The quartz tube of a bench furnace has a steel gland on each end, and hands will land on it. This part carries the gland on a bracket. Heights are below the tube's axis; distances along the tube are from the furnace's middle.

- Gland: a round sleeve of 66 mm, laid in from above with its screws already fitted. Its flange then lies against this part's outer face, at 292 mm on the left and 301 mm on the right.
- The flange's lowest M5 screw, straight below the axis, holds the gland here. It is 43.5 mm down on the left and 40 mm on the right.
- Bracket: upright plate against the same outer face, with slots for two M4 screws, 38 mm apart and 64 mm down. They let this part move 4 mm up or down. The bracket's inside bend begins 15 mm below the screws' middle position.
- 150 N down at 300 mm.
- Same part left and right, 600 a year.

The gland must drop in from above and then be bolted fast, at either end. A flat plate does both. I laser cut it from 3 mm DC01, 56 × 52 mm, and powder coat it.

Its top is cut to a 33 mm radius, so the sleeve lies in a cradle 11 mm deep. From the cradle a slot 5.5 mm wide runs down to 46 mm below the axis. The lowest flange screw slides into it as the tube is laid in, and the one slot takes both the 43.5 and the 40 mm positions.

Two 4.5 mm holes take the bracket's screws. The plate ends 10 mm below them, so at its lowest setting it still clears the bracket's bend by 1 mm.

On the left, 150 N acts 9.5 mm outside the plate's middle and bends it with 1,425 N·mm. Across the two screw holes 47 mm is left: 1,425/(47 × 3²/6) = 20 MPa, which is low for this steel.

The part in FreeCAD (millimetres):

```python
"""Saddle.

The origin lies midway between the two screw holes, 64 below the tube's axis; y points up.
AXIS_Z, SADDLE_Z and SADDLE_SCREW_Z are heights above the bench.
"""

import FreeCAD as App
import Part
from FreeCAD import Vector

SIDES = (-1, 1)
CLEAR = {3: 3.4, 4: 4.5, 5: 5.5}
BASE_H = 220
FOOT_H = 15
PROUD = 1  # the tube's axis lies this far above the rim of the furnace's base
AXIS_Z = FOOT_H + BASE_H + PROUD
SUPPORT_T = 3
SADDLE_W = 56
SADDLE_Z = (162, 214)
SADDLE_SCREW_Y = 19
SADDLE_SCREW_Z = 172
SADDLE_R = 2
SLEEVE_D = 66
INLET_FLANGE = (99, 87)
SADDLE_HOLES, SADDLE_AXIS = [Vector(s * SADDLE_SCREW_Y, 0, 0) for s in SIDES], Vector(0, AXIS_Z - SADDLE_SCREW_Z, 0)


def slot(centre, length, d, height):
    """A slot along y, length between the centres of its ends."""
    r, h = d / 2, length / 2
    a, b = centre + Vector(-r, -h, 0), centre + Vector(r, -h, 0)
    c, e = centre + Vector(r, h, 0), centre + Vector(-r, h, 0)
    wire = Part.Wire([
        Part.Arc(a, centre + Vector(0, -h - r, 0), b).toShape(),
        Part.LineSegment(b, c).toShape(),
        Part.Arc(c, centre + Vector(0, h + r, 0), e).toShape(),
        Part.LineSegment(e, a).toShape(),
    ])
    return Part.Face(wire).extrude(Vector(0, 0, height))


part = Part.makeBox(SADDLE_W, SADDLE_Z[1] - SADDLE_Z[0], SUPPORT_T,
                    Vector(-SADDLE_W / 2, SADDLE_Z[0] - SADDLE_SCREW_Z, 0))
part = part.makeFillet(SADDLE_R, [e for e in part.Edges if e.BoundBox.ZLength > SUPPORT_T / 2])

part = part.cut(Part.makeCylinder(SLEEVE_D / 2, SUPPORT_T, SADDLE_AXIS))
part = part.cut(slot(SADDLE_AXIS, INLET_FLANGE[1], CLEAR[5], SUPPORT_T))  # the lowest flange screw bolts the gland on here
for place in SADDLE_HOLES:
    part = part.cut(Part.makeCylinder(CLEAR[4] / 2, SUPPORT_T, place))

result = part.removeSplitter()
Part.show(result)
```
